One straight member is wanted between two bearing eyes of a robot's levelling linkage, whose centres stand 1,100 mm apart. Each eye is a 90 mm steel ring with a flat-bottomed round socket in its rim, its floor 39 mm from the eye's centre; the socket's bore is made 0.4 mm larger than this member, which may be up to 44 mm across. The eyes are welded on all round, then two 8 mm gussets along opposite sides of the member, from the lower eye's rim to 200 mm from its centre; the eyes are bored to their distance afterwards. The member keeps a 140 kg load level, and is pulled and pushed with up to 2.5 kN in every cycle. Any stretch tilts the load. It stands in the open, in dust. The plant needs 300 a year.

Stretch matters more than strength, and the member must not bow when it is pushed. A tube does both with little mass. I take standard 42.4 × 3.2 tube in S355, with 394 mm² of section. At 2.5 kN that is 6 MPa, and the rod changes length by 0.03 mm.

As a strut 1,100 mm long it would buckle only at about 100 kN by Johnson's formula, some 40 times its load; Euler's formula gives 130 kN, but that is 331 MPa, too near the steel's yield of 355 MPa to count on. A solid bar of the same weight would be 22 mm thick and reach some 21 kN, and it would whip more as the arm moves.

The length is 1,100 − 2 × 39 = 1,022 mm, sawn square so that both ends sit on the sockets' floors. It needs no closer tolerance, because the eyes are bored after welding. A 3.5 mm hole in one wall, 80 mm from the lower end, lets hot air out while the second eye is welded on. One of the gussets covers this hole, so they must wait until both eyes are on.

The model, in FreeCAD:

```python
"""Lower levelling rod, along Z from its lower end, which lies 39 mm from the lower eye's centre."""

import FreeCAD as App
import Part
from FreeCAD import Vector

ARM_LENGTH = 1100
ROD_PIVOT = dict(tube=42.4, wall=3.2, seat=39)

length = ARM_LENGTH - 2 * ROD_PIVOT["seat"]
radius = ROD_PIVOT["tube"] / 2

tube = Part.makeCylinder(radius, length)
tube = tube.cut(Part.makeCylinder(radius - ROD_PIVOT["wall"], length))
tube = tube.cut(Part.makeCylinder(3.5 / 2, 2 * radius, Vector(0, 0, 80), Vector(1, 0, 0)))  # vent

result = tube
Part.show(result)
```
